An operator's pendant has about a metre of spare cable, which should hang in a coil from the post that carries it. The post is a 50 mm square steel tube that leans forward by 25°. Take as datum the point on its axis 708 mm above the floor. The coil's strap must hang 75 mm in front of that point, beside the post, and must not slip off when the cable is tugged with up to 100 N. Operators brush past, so there may be no free end to catch on clothing. The need is 120 a year.

A plain hook would leave a tip, so this one is a closed loop: a single 10 mm rod whose two ends both return to the post. S235 rod bends cold and can be welded to the post's side, then coated with it.

The lower leg lies level at the datum's height and runs 128 mm forward of the axis. The rod then rises 140 mm and comes back to the leaning post. The strap can slide along the rod but can't come off the loop.

Both ends run 15 mm past the post's axis, which gives a weld about 40 mm long on the side of the tube.

Even if the lower leg alone carried the 100 N at its far end, 100 mm from the post, the stress would be about 100 MPa. The upper leg shares the load. Both bends have a 20 mm radius, twice the rod's diameter, and all lie in one plane.

The model, in build123d:

```python
"""Cable hook. z runs up from the floor and -y points forward; x = 0 is the rod's plane. The datum on the post's axis lies at (-30, -640, 708)."""

import math
from build123d import *

DECK_TOP = 144
POST_Y = -381
POST_LEAN = 25
POST_FOOT = (120, 130, 8)
HOOK_D, HOOK_R, HOOK_Y, HOOK_TOP, HOOK_LOW = 10, 20, -768, 848, 708


def tan(degrees):
    return math.tan(math.radians(degrees))


POST = Pos(0, POST_Y, DECK_TOP + POST_FOOT[2]) * Rot(POST_LEAN, 0, 0)


def hook_corners():
    on_post = lambda z: POST_Y - (z - POST.position.Z) * tan(POST_LEAN)
    return [(0, round(on_post(HOOK_TOP)) + 15, HOOK_TOP), (0, HOOK_Y, HOOK_TOP), (0, HOOK_Y, HOOK_LOW), (0, round(on_post(HOOK_LOW)) + 15, HOOK_LOW)]


with BuildPart() as hook:
    with BuildLine():
        FilletPolyline(hook_corners(), radius=HOOK_R)
    with BuildSketch(Plane(hook_corners()[0], z_dir=(0, -1, 0))):
        Circle(HOOK_D / 2)
    sweep()

result = hook.part
```
